A cover for the opening under a drone's hull, which also carries the bait release and the camera. Datum: hull centre, X aft, Y to starboard.

- Hull: sealing land from 70.5 to 84.5 mm radius; eight M3 screws at 77 mm radius, the first at 22.5° and then every 45°.
- Bait release below: M3 screws at X 14.6 and 42.6, Y 4.8 and 16.8.
- Camera below: M3 screws at (-53.5, ±19).
- Round connector, M16 thread, at (-25, -35).
- Servo lead, 2.5 mm, at (27, 39), to be sealed.
- A status lamp inside, at (6, -30), must be seen from the ground.
- Load: 12 N of bait near the centre; 9.8 kPa of water pressure.
- Salt water, sun, stones.
- 2,500 a year.

The lamp has to show through, so the cover is clear. A flat disc with holes can be laser-cut from acrylic sheet without any tool.

It is 167 mm across, which covers the sealing land to within 1 mm of its edge, and 3 mm thick. Taken as freely supported at the screws, 1 m of water stresses it to 3 × 3.35 × 0.0098 × 77² / (8 × 3²) = 8 MPa. At 2 mm it would be 18 MPa, too near crazing once the holes add to it. The bait bends it by less than 0.5 mm.

Holes for the hull screws are 3.6 mm and those for release and camera 3.4 mm. The connector has 16.3 mm, and the servo lead a 6 mm hole for a sealing grommet.

Acrylic is the weak choice against stones, and it cracks from liquid thread lock. The screws through it must be locked dry.

The model, in OpenSCAD:

```openscad
// Belly plate. X and Y count from the hull centre, and Z up from the plate's underside; only the heights in CAMERA_AT and SERVO_AT count from the hull's seam.

$fn = 96;

BELLY_SCREW_R = 77;
COVER_HOLE_D = 3.6;
PLATE_R = 83.5;
PLATE_T = 3;
CONNECTOR_AT = [-25, -35];
CONNECTOR_THREAD = 16;
CAMERA_AT = [-62, 0, -61];
BRACKET_SCREW = [8.5, 19];
SERVO_LEAD_AT = [27, 39];
GROMMET_D = 6;  // for the servo's lead
SERVO_AT = [38.6, 0.8, -57.5];
FRAME_SCREWS = [for (x = [-24, 4], z = [-4, -16]) [x, z]];
eps = 0.01;

function polar(radius, angle) = radius * [cos(angle), sin(angle)];

BELLY_HOLES = [for (k = [0:7]) polar(BELLY_SCREW_R, 22.5 + 45 * k)];
BRACKET_HOLES = [for (y = [-1, 1]) [CAMERA_AT[0] + BRACKET_SCREW[0], y * BRACKET_SCREW[1]]];
FRAME_HOLES = [for (s = FRAME_SCREWS) [SERVO_AT[0] + s[0], SERVO_AT[1] - s[1]]];

module holes(places, r) {
    for (p = places)
        translate([p[0], p[1], -eps])
            cylinder(r = r, h = PLATE_T + 2 * eps);
}

module plate() {
    difference() {
        cylinder(r = PLATE_R, h = PLATE_T, $fn = 360);
        holes(BELLY_HOLES, COVER_HOLE_D / 2);
        holes(concat(FRAME_HOLES, BRACKET_HOLES), 1.7);
        holes([CONNECTOR_AT], CONNECTOR_THREAD / 2 + 0.15);
        holes([SERVO_LEAD_AT], GROMMET_D / 2);
    }
}

plate();
```
